Between the thrust bearings and the barrel of an electric cylinder sits a cover that also stops the ball nut's return. All positions run forward from its rear face.

- Rear: bearing housing, spigot 139.92 x 8, O-ring 140 x 2. Front, at 73: barrel, 176 outside, 140 bore.
- Eight M10 tie screws pass through on a 158 circle, first at 22.5°. A 6 mm dowel, 79 below the axis, at each face.
- The bearing's inner ring ends at 12. A 76 mm screw collar turns from there to 24, and grease must pass it.
- The nut's flange, 135 mm, comes back to 41 and meets a bonded bumper ring, 101.8 x 82 x 15. Screw heads 8 high stand behind the flange on a 120 circle.
- A flush M12 switch, 16 mm deep below its collar, 4 mm range, must see the flange's rim at 52, on the right seen from the front.

The bumper takes about 130 J in 5 mm of squeeze. 120 a year, hosed down.

The cover has to centre two neighbours, stop the nut and hold a switch. It is turned from C45, with the cross holes drilled after.

A wall 12 mm thick, from 14 to 26, carries the bumper inside a lip 102 mm wide and 2 high. With the bumper's 15 mm, its face then lies at 41. The wall's 78 mm bore clears the turning collar by 1 mm all round and lets grease through.

With the flange at 41 the nut's screw heads reach back to 33, and the bumper's 5 mm of squeeze brings them to 28. A wall level with the lip's top would stand just there and leave them no clearance. So the lip is only 1.5 mm thick, 105 mm outside, which keeps it 1 mm inside the 13 mm heads, and the wall's face round it lies 2 mm behind them, at 26.

Ahead of it the room is 136 mm, half a millimetre clear of the flange. The front spigot, 139.92 mm, is left with a wall of about 2 mm; it only centres, as the force passes through the face outside it.

At the switch a groove 24 wide opens the room to 140 mm. The outside is spot-faced at 86.3 from the axis, so the switch's tip sits 0.3 mm behind the groove's surface and 2.8 mm from the flange, inside its 4 mm range.

The model, in FreeCAD:

```python
"""Bearing cover. It closes the bearing housing toward the barrel, and carries the rear bumper.

The part's z runs forward from its rear face. Names that end in _Y count from the bearing housing's rear face, 74 further back.
"""

import math
import FreeCAD as App
import Part
from FreeCAD import Vector

STROKE, SPARE = 300, 15  # the stroke, and the spare travel at each end up to the bumper
PLAY = 0.08  # of a pilot, taken off the spigot
PRESS = 0.02  # of a bearing's inner ring on its seat (m5), and of a pin in its hole
EDGE, LEAD_IN = 0.5, 1
CLEAR = {4: 4.5, 5: 5.5, 6: 6.6, 8: 9, 10: 11, 12: 13.5}
DOWEL_D = 6
DOWEL_SLIP = 6.2
DOWEL_HOLE_L = 13
DOWEL_SEAT = DOWEL_D - PRESS
GLAND_STEP = 3.2
GLAND_L = 3
GLAND_LEAD_L, GLAND_LEAD_ANGLE = 1, 30  # the counterbore's mouth is wider than the free ring
GLAND_LEAD = GLAND_LEAD_L * math.tan(math.radians(GLAND_LEAD_ANGLE))
BARREL_D, BARREL_L = 176, 495
BARREL_BORE = 140
FLANGE_Y = 642
BARREL_Y = FLANGE_Y - BARREL_L  # the barrel's rear face, where the cover ends
SPIGOT_L = 8
TIE_CIRCLE = 158
TIE_COUNT = 8
BARREL_DOWEL = (0, -TIE_CIRCLE / 2)
SIDE_SPOT, SIDE_FLAT = 22, 86.3  # spot faces for switches and fittings
THRUST_W = 33.5
THRUST_Y = 7
RIB_W = 12
RIB_Y = THRUST_Y + THRUST_W
SHOULDER_Y = RIB_Y + RIB_W + THRUST_W
CARTRIDGE_L = 74
COVER_L = BARREL_Y - CARTRIDGE_L
COVER_WALL_Y, COVER_WALL_T, COVER_BORE, COVER_ROOM = SHOULDER_Y + 2, 14, 78, 136  # the wall's thickness includes the bumper's lip; the nut's flange backs into the cover's room
BUMPER_L = 15
BUMPER_SINK = 2
REAR_BUMPER_D = 102
BUMPER_LIP_D = 105  # outside this lip the wall's face lies level with the bumper's seat, clear of the nut's screw heads
REAR_BUMPER_Y = COVER_WALL_Y + COVER_WALL_T - BUMPER_SINK
NUT_Y = REAR_BUMPER_Y + BUMPER_L + SPARE
NUT_FLANGE_T = 28
SWITCH_M = 12
SWITCH_ROOM_W = 24  # a groove in the cover, as wide across as the barrel's bore, leaves the rear switch flush like the front one
TRIP = 4  # past each end of the stroke; from its top speed of 2,000 rpm the motor stops the rod in 5.5 mm more
SWITCH_YS = (NUT_Y - TRIP, NUT_Y + NUT_FLANGE_T + STROKE + TRIP)  # they see the rim of the nut's flange


def half_section(*corners):
    """The half section of a turned piece. A corner is (diameter, z) or (diameter, z, chamfer)."""
    places = [Vector(corner[0] / 2, 0, corner[1]) for corner in corners]
    points = []
    for k, corner in enumerate(corners):
        place = places[k]
        if len(corner) == 3:
            for neighbour in (places[k - 1], places[(k + 1) % len(places)]):
                way = neighbour - place
                points.append(place + way * (corner[2] / way.Length))
        else:
            points.append(place)
    return Part.Face(Part.makePolygon(points + [points[0]]))


def ring_section(bore, d, start, end):
    """The half section of a plain ring, or of a groove."""
    return half_section((bore, start), (d, start), (d, end), (bore, end))


def gland(bore, face, way):
    """The corners of an O-ring's counterbore, from its mouth in the face to the bore; way: 1 or -1, into the piece."""
    d, floor = bore + GLAND_STEP, face + way * GLAND_L
    return [(d + 2 * GLAND_LEAD, face), (d, face + way * GLAND_LEAD_L), (d, floor), (bore, floor, EDGE)]


def turned(section):
    return section.revolve(Vector(0, 0, 0), Vector(0, 0, 1), 360)


def circle_points(d, count, start=0):
    return [polar(d / 2, start + 360 * k / count) for k in range(count)]


def polar(r, angle):
    return r * math.cos(math.radians(angle)), r * math.sin(math.radians(angle))


TIE_POINTS = circle_points(TIE_CIRCLE, TIE_COUNT, 180 / TIE_COUNT)

wall, end, spigot = COVER_WALL_Y - CARTRIDGE_L, COVER_L + SPIGOT_L, BARREL_BORE - PLAY
lip, seat, switch = wall + COVER_WALL_T, REAR_BUMPER_Y - CARTRIDGE_L, SWITCH_YS[0] - CARTRIDGE_L

cover = turned(half_section(*gland(BARREL_BORE, 0, 1), (BARREL_BORE, wall), (COVER_BORE, wall, EDGE), (COVER_BORE, seat), (REAR_BUMPER_D, seat), (REAR_BUMPER_D, lip, EDGE), (BUMPER_LIP_D, lip, EDGE), (BUMPER_LIP_D, seat),
                            (COVER_ROOM, seat), (COVER_ROOM, end, EDGE), (spigot, end, LEAD_IN), (spigot, COVER_L), (BARREL_D, COVER_L, EDGE), (BARREL_D, 0, EDGE)))
cover = cover.cut(turned(ring_section(COVER_ROOM - 1, BARREL_BORE, switch - SWITCH_ROOM_W / 2, switch + SWITCH_ROOM_W / 2)))

for x, y in TIE_POINTS:
    cover = cover.cut(Part.makeCylinder(CLEAR[10] / 2, COVER_L + 2, Vector(x, y, -1)))

x, y = BARREL_DOWEL
cover = cover.cut(Part.makeCylinder(DOWEL_SLIP / 2, DOWEL_HOLE_L, Vector(x, y, 0)))
cover = cover.cut(Part.makeCylinder(DOWEL_SEAT / 2, DOWEL_HOLE_L, Vector(x, y, COVER_L - DOWEL_HOLE_L)))

cover = cover.cut(Part.makeCylinder(SIDE_SPOT / 2, BARREL_D / 2 - SIDE_FLAT + 1, Vector(SIDE_FLAT, 0, switch), Vector(1, 0, 0)))
cover = cover.cut(Part.makeCylinder(SWITCH_M / 2, BARREL_D / 2, Vector(0, 0, switch), Vector(1, 0, 0)))

result = cover
Part.show(result)
```
